- Hinge pin between a cylinder's rod eye and the fork above it.
- Datum: middle of the joint.
- Fork: 34 mm wide outside, slot 18.2 mm, both ears reamed to 11.97 mm. The pin must not turn or wander in them.
- Eye: 16 mm thick, with two flanged bushes of 12.04 mm bore, each 7 long with its flange. The eye swings through 85°.
- Peak force 3.8 kN across the pin, reversing; about 15 kN in a rare hard stop.
- Pressed in from one side at assembly, and pressed out when bushes are changed.
- Indoors, dry-running bushes.
- 360 a year.

All the sliding should happen in the bushes, so the pin is ground to 11.99 mm. That is 0.02 tight in the fork and 0.05 free in the bushes, and one diameter along the whole length keeps grinding simple.

Each bush passes on half the load, 1.9 kN, at 5.5 mm from the middle, and each ear takes it at about 13 mm. That bends the pin with 1,910 x 7.5 / 169 = 85 MPa. A hard stop gives four times as much, about 340 MPa, so I use tempered 42CrMo4 and not mild steel.

The pin is 41 mm long and stands out 3.5 mm on each side of the fork. A 1.1 mm groove at each end takes a standard 12 mm circlip, 0.1 mm off the ear, in case the press fit works loose. The ends are chamfered 0.5 mm to start into the reamed ears.

The part in CadQuery (millimetres):

```python
"""Eye pin."""

import cadquery as cq

LEAD_IN = 0.5
END_PLAY = 0.1
PIN_D = 12
PIN_GROUND = 11.99
PIN_L, PIN_GROOVE_D, PIN_GROOVE_W = 41, 11.5, 1.1  # grooves to DIN 471
FORK_W = 34


def ring(outer, bore, length):
    return cq.Workplane("XY").circle(outer / 2).circle(bore / 2).extrude(length)


PIN_GROOVES = [-FORK_W / 2 - END_PLAY - PIN_GROOVE_W, FORK_W / 2 + END_PLAY]

pin = (
    cq.Workplane("XY")
    .circle(PIN_GROUND / 2)
    .extrude(PIN_L / 2, both=True)
    .faces("<Z or >Z")
    .edges()
    .chamfer(LEAD_IN)
)
for z in PIN_GROOVES:
    pin = pin.cut(ring(PIN_D + 1, PIN_GROOVE_D, PIN_GROOVE_W).translate((0, 0, z)))

result = pin
```
